In an outer-rotor motor, one fixed post has to hold the stator and both bearings of the shaft that runs through it. Its foot stands on a flange, the datum, which has a 26 mm recess 3 mm deep and passes three M3 screws on a 32 mm circle.

- **Front bearing:** 10 x 22 x 6 mm, from -3 to 3 mm, with 500 N radial load.
- **Rear bearing:** 10 x 19 x 5 mm, from 23.5 to 28.5 mm, axially free under a wave washer 1 mm high and 18.8 mm across.
- **Stator:** 24 mm bore, from 13.3 to 33.3 mm, with a reaction of 0.8 N m. Its plastic insulator begins at 13.8 mm radius.
- **Winding wires:** they circle the post from 8.5 mm up, outside 13.8 mm radius.
- **Rotor:** its floor turns at 32 mm, on a 15.5 mm collar that begins at 30 mm.

The motor is built 10,000 times a year.

Stator and rotor share a small air gap, so the stator's seat and both bearing seats must run true. I die-cast the post in A380 and turn the stator's seat first. The part is then held by that seat while pilot, foot and both bearing seats are turned in one chucking. For this the bore only narrows inward: 22, 19, then a 16.5 mm lip that backs the wave washer and clears the rotor's collar.

The stator is bonded on a 23.96 mm seat. The reaction is 0.8 / 0.012 = 67 N over about 1,300 mm², or 0.05 MPa, so it needs no key. Six ribs reach 13.4 mm radius and stop the stack on its iron, not on the insulator.

The body steps in 8 mm above the foot, below the wires. Three ears, 3.5 mm thick, are tapped for the screws. The top ends at 31 mm, 1 mm short of the rotor.

CAD program (build123d, mm):

```python
"""Stator carrier. The flange's face, the datum, lies at Z = 45."""

import functools
import math
from build123d import *

SEAT_Z = 38
BODY_DRAFT = 1
COVER_DRAFT = 1.5
WALL_DRAFT = 1.5
CORE_DRAFT = 2
CAST_R = 1.5
STOCK = 0.5
LEAD_IN = 0.4
B6900 = (10, 22, 6)
B6800 = (10, 19, 5)
MOTOR_BEARING_Z = (42, 68.5)
SEAT_FIT = 0.01
FLOATING_FIT = 0.016
FLANGE_T = 7
FLANGE_Z = SEAT_Z + FLANGE_T
EARS = 3
EAR_CIRCLE = 32
EAR_R = 3.75
EAR_T = 3.5
EAR_ANGLES = [360 * k / EARS for k in range(EARS)]
CARRIER_D, CARRIER_STEP_Z, CARRIER_LUG_R, CARRIER_RIBS, CARRIER_RIB_R, CARRIER_RIB_T = 28, 53, 2.5, 6, 13.4, 1.6
CARRIER_TOP_Z, CARRIER_LIP_D, END_PLAY = 76, 16.5, 0.05
CARRIER_PILOT_D, CARRIER_PILOT_PLAY, CARRIER_PILOT_Z = 26, 0.02, MOTOR_BEARING_Z[0] + 0.2  # centres the carrier in the flange
WAVE_H = 1
STATOR_Z = 58.3
STATOR_BORE = 24
GLUE = 0.04


def level(z):
    return Plane.XY.offset(z)


def polar(radius, angle):
    return radius * math.cos(math.radians(angle)), radius * math.sin(math.radians(angle))


def turned(outline):
    """A solid of revolution about Z, from its corners (radius, height)."""
    with BuildPart() as part:
        with BuildSketch(Plane.XZ):
            Polygon(*outline, align=None)
        revolve(axis=Axis.Z)
    return part.part


def cone(d, start, end, draft=CORE_DRAFT):
    """A cast boss or core pin: d across at start, narrowing by its draft toward end."""
    return turned([(0, start), (d / 2, start), (d / 2 - abs(end - start) * math.tan(math.radians(draft)), end), (0, end)])


def bore(d, mouth, floor, lead_in=LEAD_IN):
    """A flat-bottomed hole from the height mouth to the height floor, with a chamfer at its mouth."""
    way = math.copysign(1, floor - mouth)
    rim = [(d / 2 + lead_in, mouth), (d / 2, mouth + way * lead_in)] if lead_in else [(d / 2, mouth)]
    return turned([(0, mouth), *rim, (d / 2, floor), (0, floor)])


def drill(tool, places):
    with Locations(*places):
        add(tool, mode=Mode.SUBTRACT)


def corners(sketch):
    """The vertices of a sketch at which its outline has a kink."""
    edges = sketch.edges()
    ways = lambda v: [e.tangent_at(end) for e in edges for end in (0, 1) if (e @ end - Vector(v)).length < 1e-5]
    return [v for v in sketch.vertices() if ways(v)[0].cross(ways(v)[1]).length > 0.01]


CARRIER_EARS = [polar(EAR_CIRCLE / 2, angle) for angle in EAR_ANGLES]
WAVE_Z = MOTOR_BEARING_Z[1] + B6800[2]
CARRIER_SHOULDER_Z = MOTOR_BEARING_Z[0] + B6900[2] + END_PLAY


@functools.cache
def carrier_skin():
    foot = FLANGE_Z - STOCK
    with BuildPart() as skin:
        with BuildSketch(level(foot)) as plan:
            Circle(CARRIER_D / 2 + 0.3)
            for angle, ear in zip(EAR_ANGLES, CARRIER_EARS):
                SlotCenterPoint(polar(EAR_CIRCLE / 4, angle), ear, 2 * EAR_R)
            fillet(corners(plan), CAST_R)
        extrude(amount=EAR_T + STOCK, taper=CORE_DRAFT)
        add(cone(CARRIER_PILOT_D + 2 * STOCK, foot, CARRIER_PILOT_Z - STOCK))
        add(cone(CARRIER_D, foot, CARRIER_STEP_Z, COVER_DRAFT))
        with PolarLocations(CARRIER_D / 2 - 0.5, EARS, 180 / EARS):
            add(cone(2 * CARRIER_LUG_R, foot, CARRIER_STEP_Z))
        add(cone(STATOR_BORE + 1.4, CARRIER_STEP_Z, CARRIER_TOP_Z + STOCK, BODY_DRAFT))
        # the ribs are the stator's stop
        with BuildSketch(level(CARRIER_STEP_Z)):
            with PolarLocations(CARRIER_RIB_R - 1.5, CARRIER_RIBS):
                Rectangle(3, CARRIER_RIB_T + 0.3)
        extrude(amount=STATOR_Z + STOCK - CARRIER_STEP_Z, taper=COVER_DRAFT)
    return skin.part


@functools.cache
def carrier_casting():
    shoulder = CARRIER_SHOULDER_Z - STOCK
    with BuildPart() as casting:
        add(carrier_skin())
        add(cone(B6900[1] - STOCK, CARRIER_PILOT_Z - STOCK, shoulder, WALL_DRAFT), mode=Mode.SUBTRACT)
        add(cone(B6800[1] - STOCK, shoulder, WAVE_Z + WAVE_H - STOCK, WALL_DRAFT), mode=Mode.SUBTRACT)
        add(cone(CARRIER_LIP_D - STOCK, WAVE_Z, CARRIER_TOP_Z + STOCK), mode=Mode.SUBTRACT)
    return casting.part


STATOR_SEAT_R = (STATOR_BORE - GLUE) / 2
CARRIER_SEAT = [(STATOR_SEAT_R - LEAD_IN, CARRIER_TOP_Z), (STATOR_SEAT_R, CARRIER_TOP_Z - LEAD_IN), (STATOR_SEAT_R, STATOR_Z)]
PILOT_R, FRONT_SEAT_R, REAR_SEAT_R = (CARRIER_PILOT_D - CARRIER_PILOT_PLAY) / 2, (B6900[1] + SEAT_FIT) / 2, (B6800[1] + FLOATING_FIT) / 2
CARRIER_PILOT = [(PILOT_R - LEAD_IN, CARRIER_PILOT_Z), (PILOT_R, CARRIER_PILOT_Z + LEAD_IN), (PILOT_R, FLANGE_Z)]
CARRIER_BORE = [
    (FRONT_SEAT_R + LEAD_IN, CARRIER_PILOT_Z), (FRONT_SEAT_R, CARRIER_PILOT_Z + LEAD_IN), (FRONT_SEAT_R, CARRIER_SHOULDER_Z),
    (REAR_SEAT_R + 0.3, CARRIER_SHOULDER_Z), (REAR_SEAT_R, CARRIER_SHOULDER_Z + 0.3), (REAR_SEAT_R, WAVE_Z + WAVE_H),
    (CARRIER_LIP_D / 2, WAVE_Z + WAVE_H), (CARRIER_LIP_D / 2, CARRIER_TOP_Z)]

with BuildPart() as carrier:
    add(carrier_casting())
    add(turned([(0, CARRIER_PILOT_Z), *CARRIER_PILOT, (EAR_CIRCLE, FLANGE_Z), (EAR_CIRCLE, CARRIER_PILOT_Z - 1), (0, CARRIER_PILOT_Z - 1)]), mode=Mode.SUBTRACT)
    add(turned([(0, CARRIER_TOP_Z), *CARRIER_SEAT, (EAR_CIRCLE, STATOR_Z), (EAR_CIRCLE, CARRIER_TOP_Z + 1), (0, CARRIER_TOP_Z + 1)]), mode=Mode.SUBTRACT)
    add(turned([(0, CARRIER_PILOT_Z), *CARRIER_BORE, (0, CARRIER_TOP_Z)]), mode=Mode.SUBTRACT)
    drill(bore(3, FLANGE_Z, FLANGE_Z + EAR_T, 0), CARRIER_EARS)

result = carrier.part
```
